Two buttons on a desk fan's stand work the fan and the light. They are wanted as one piece, pressed from the front or from above. Sizes in mm: x from the middle, y from the desk, z forward from the stand's joint.

- Switches at (±11.5,39): 6×6, plunger tops at z=32, travel 0.25, 1.6 N. They stand on a board whose front face is z=27.
- Openings in the stand: at z=27, 1.85 outside the arcs (3.5,43.3)-(11,43.9)-(20.8,46)-(13.5,41.2)-(3.5,40.1), and mirrored, narrowing forward by 0.6° a side.
- The stand's face there slopes, near the middle from z=43 at y=39.5 to z=39 at y=43.
- Fixing: a boss at (0,10) for a 2.6 screw and pegs of 2.3 at (±13,10), all seating at z=38.8.
- A hard press must not crush a switch.
- Indoor use, 0 to 40 °C; 200,000 strips a year.

A button that slid straight back would jam when pressed from above, so each one swings. It hangs on two arms, 2 mm wide and thinned to 1.2 mm over 8 mm. The plunger lies 14.5 mm above the middle of the arms, so 0.2 mm of play, 0.25 mm of travel and 0.14 mm of give in the plunger's rubber cap need a swing of only 2.3°. That strains the arms by 0.041 × 0.6/8 = 0.31%, which ABS bears again and again.

Behind each button a blade pushes the plunger and straddles the switch. Its feet are there to take a hard press, but with a notch that fitted a bare plunger, ending at z=32.2, they would miss that need: when the plunger had gone its 0.25 mm and stopped, they would still stand 0.4 mm off the board, and the switch would take the whole press. So the board's designer is asked for a cap of silicone rubber (50 Shore A, about 2.5 MPa), 1 mm thick over the top and with a skirt 0.5 mm thick and 0.8 mm deep, pushed over each plunger; glue hardly holds on silicone. The blade's notch ends at z=33.2, which leaves the 0.2 mm of play in front of the cap. So no switch may go without its cap: the feet would land after 0.85 mm, 0.35 mm before the blade reached the bare plunger, and the button would do nothing. The blade bears on about 1.3 × 3.5 mm of the cap, so the click's 1.6 N squeezes it by 1.6/(2.5 × 1.3 × 3.5) × 1 mm = 0.14 mm, and the switch clicks before the feet land. At some 10 N the cap has yielded the whole 0.4 mm, and the feet take the rest of the press. The arms then strain by 0.85/14.5 × 0.6/8 = 0.44%, which ABS bears too.

Both buttons share one bar with a screw hole and two peg holes, so one black moulding sets both positions. The mould parts along the stepped back and cores the buttons hollow. They stand a little proud of the stand, with 0.35 mm clear all round.

The model, in FreeCAD:

```python
"""Key strip. Each button's blade straddles its switch: a little past the click, the blade's feet land on the board."""

import FreeCAD as App
import Part
from FreeCAD import Vector
from math import radians, tan

DRAFT = 0.6
PLAY = 0.2
CLEAR = 2.9
AXIS_HEIGHT = 150
CRESCENT = [(0, 48.8, 0, -18, 50, 16), (17, 50, 27, -12, 50, 15.5), (34, 54, 52, 1.5, 48.5, 14.5), (50, 62, 72, 22.5, 44.5, 12.5),
            (65, 73.5, 87.5, 46, 38.5, 10), (77.5, 89, 98.5, 70.5, 33, 8), (86.5, 106.5, 105, 95.5, 28, 6), (90.7, 122, 107.8, 118, 25, 5),
            (91.3, 137, 107.7, 136, 23, 4), (91.3, 150, 106.2, 150, 22, 3.5), (91.3, 159, 104.5, 159, 20.5, 3), (91.3, 166.5, 102.7, 166.5, 17, 2.5),
            (91.8, 171.5, 100.5, 171.5, 11.5, 2), (93, 174.3, 98.7, 174.3, 6.8, 1.5), (94.2, 175.3, 97.2, 175.3, 3, 1)]
BEYOND = 58  # levers, buttons and blades are drawn this far, then trimmed
KEY = [(3.5, 43.3), (11, 43.9), (20.8, 46), (13.5, 41.2), (3.5, 40.1)]  # right button, inside its rounded edge, from the inner top corner
KEY_CORNER = 1.5
KEY_PROUD = 0.8
STRIP = [(6, 37), (14, 37), (19.5, 41.5), (31, 41.5), (48, 27)]  # y, z along its back: bar, step, arms, levers
STRIP_T, LEVER_X, LEVER_END, ARM_Y, ARM_W, ARM_T = 1.8, (3, 17), 42, (20, 29), 2, 1.2
STRIP_SCREW = (0, 10)
STRIP_PEGS = [(13, 10), (-13, 10)]
PEG_D = 2.5
CONTROL_Z = 27
SWITCH_X, SWITCH_Y, SWITCH_W, SWITCH_H, SWITCH_TRAVEL = 11.5, 39, 6, 5, 0.25  # 6 x 6 x 5 tactile switch
SWITCH_CAP_T = 1  # silicone cap on each plunger, which yields until the blade's feet land
KEY_Z, KEY_STROKE = CONTROL_Z + SWITCH_H + SWITCH_CAP_T + PLAY, PLAY + SWITCH_TRAVEL
OVERTRAVEL = 0.4  # a low switch with a long travel still clicks
SLOPE = tan(radians(DRAFT))


def both_sides(shape):
    """The shape and its mirror image across the YZ plane."""
    return shape.fuse(shape.mirror(Vector(0, 0, 0), Vector(1, 0, 0)))


def web(x0, x1, y0, y1, tip, root, slope=SLOPE):
    """A rib along z: the given rectangle at its tip, widening by the draft toward its root."""
    grow = slope * abs(root - tip)
    ends = []
    for z, more in ((tip, 0), (root, grow)):
        corners = [
            Vector(x0 - more, y0 - more, z),
            Vector(x1 + more, y0 - more, z),
            Vector(x1 + more, y1 + more, z),
            Vector(x0 - more, y1 + more, z),
        ]
        ends.append(Part.makePolygon(corners + corners[:1]))
    return Part.makeLoft(ends, True, True)


def bezier(poles):
    curve = Part.BezierCurve()
    curve.setPoles(poles)
    return curve.toShape()


def crescent_section(row, wall):
    """Half a section of the stand: from the inner edge over the shoulder to the ridge, and down the flank to the outer edge."""
    x0, y0, x1, y1, depth, ridge = row
    tip = max(0, (min(y0, y1) - AXIS_HEIGHT) / (CRESCENT[-1][1] - AXIS_HEIGHT))  # 0 below the pivot, 1 at the arm's end
    t, across = wall * (1 - 0.4 * tip ** 2), Vector(x1 - x0, y1 - y0, 0)
    width, start = across.Length, -wall / 2
    across.normalize()

    def at(u, z):
        return Vector(x0, y0 - tip * (wall + 0.02 * z), z) + across * u

    crest, top = width - ridge - 0.3 * t, depth - t
    face = [at(t, start), at(t + 0.016 * depth, 0.62 * top), at(t + 0.025 * depth, 0.96 * top), at(0.26 * crest + 0.74 * t, top), at(crest, top)]
    flank = [face[-1], at((crest + width - t) / 2, top - 0.3 * ridge), at(width - t - 0.04 * depth, 0.6 * top), at(width - t, start)]
    return Part.Wire([bezier(face), bezier(flank), Part.LineSegment(flank[-1], face[0]).toShape()])


def crescent(wall):
    left = [(-x0, y0, -x1, *rest) for x0, y0, x1, *rest in CRESCENT[:0:-1]]
    return Part.makeLoft([crescent_section(row, wall) for row in left + CRESCENT], True, False, False, 8)


def key_prisms(grow, z0, z1, slope=SLOPE):
    """Both buttons' outlines, grown all round, drawn from z0 to z1 with draft."""
    ends = []
    for z, more in ((z0, grow), (z1, grow - slope * (z1 - z0))):
        inner_top, top, end, bottom, inner_bottom = [Vector(x, y, z) for x, y in KEY]
        outline = Part.Wire([
            Part.Arc(inner_bottom, bottom, end).toShape(),
            Part.Arc(end, top, inner_top).toShape(),
            Part.LineSegment(inner_top, inner_bottom).toShape(),
        ])
        ends.append(outline.makeOffset2D(KEY_CORNER + more).Wires[0])
    return both_sides(Part.makeLoft(ends, True, True))


def behind_strip(lift=0):
    """All that lies behind the key strip's back, or behind a face that far in front of it."""
    face = [(y, z + lift) for y, z in [(100, STRIP[-1][1]), *STRIP[:0:-1], (-50, STRIP[0][1])]]
    outline = [Vector(-50, y, z) for y, z in [(-50, 0), (100, 0), *face, (-50, 0)]]
    return Part.Face(Part.makePolygon(outline)).extrude(Vector(100, 0, 0))


(inner, outer), bar, back = LEVER_X, STRIP[0][0], STRIP[-1][1]
height = BEYOND - back


def rounded_block(x0, x1, y0, y1):
    """A block from the lowest part of the back outward, its edges along z rounded."""
    block = Part.makeBox(x1 - x0, y1 - y0, height, Vector(x0, y0, back))
    return block.makeFillet(1, [edge for edge in block.Edges if edge.BoundBox.ZLength > 1])


windows = both_sides(rounded_block(inner + ARM_W, outer - ARM_W, *ARM_Y))
gap = Part.makeBox(2 * inner, LEVER_END, height, Vector(-inner, ARM_Y[0], back))
pegs = [Part.makeCylinder(PEG_D / 2, height, Vector(x, y, back)) for x, y in STRIP_PEGS]
screw = Part.makeCylinder(CLEAR / 2, height, Vector(*STRIP_SCREW, back))
levers = (
    rounded_block(-outer, outer, bar, LEVER_END)
    .cut(gap)
    .cut(windows)
    .cut(pegs)
    .cut(screw)
    .common(behind_strip(STRIP_T))
    .cut(web(-outer - 1, outer + 1, ARM_Y[0] + 0.5, ARM_Y[1] - 0.5, STRIP[2][1] + ARM_T, BEYOND, 0.5))
)

caps = key_prisms(0, back, BEYOND).common(crescent(-KEY_PROUD))
pockets = key_prisms(-1.15, back, back + 18).common(crescent(1))

blades = both_sides(
    web(SWITCH_X - 4.8, SWITCH_X + 4.8, SWITCH_Y - 0.6, SWITCH_Y + 0.6, CONTROL_Z + KEY_STROKE + OVERTRAVEL, BEYOND)
    .cut(web(SWITCH_X - SWITCH_W / 2 - 0.5, SWITCH_X + SWITCH_W / 2 + 0.5, SWITCH_Y - 2, SWITCH_Y + 2, KEY_Z, CONTROL_Z))
    .common(behind_strip(1))
)

result = levers.fuse(caps).cut(pockets).cut(behind_strip()).fuse(blades).removeSplitter()
Part.show(result)
```
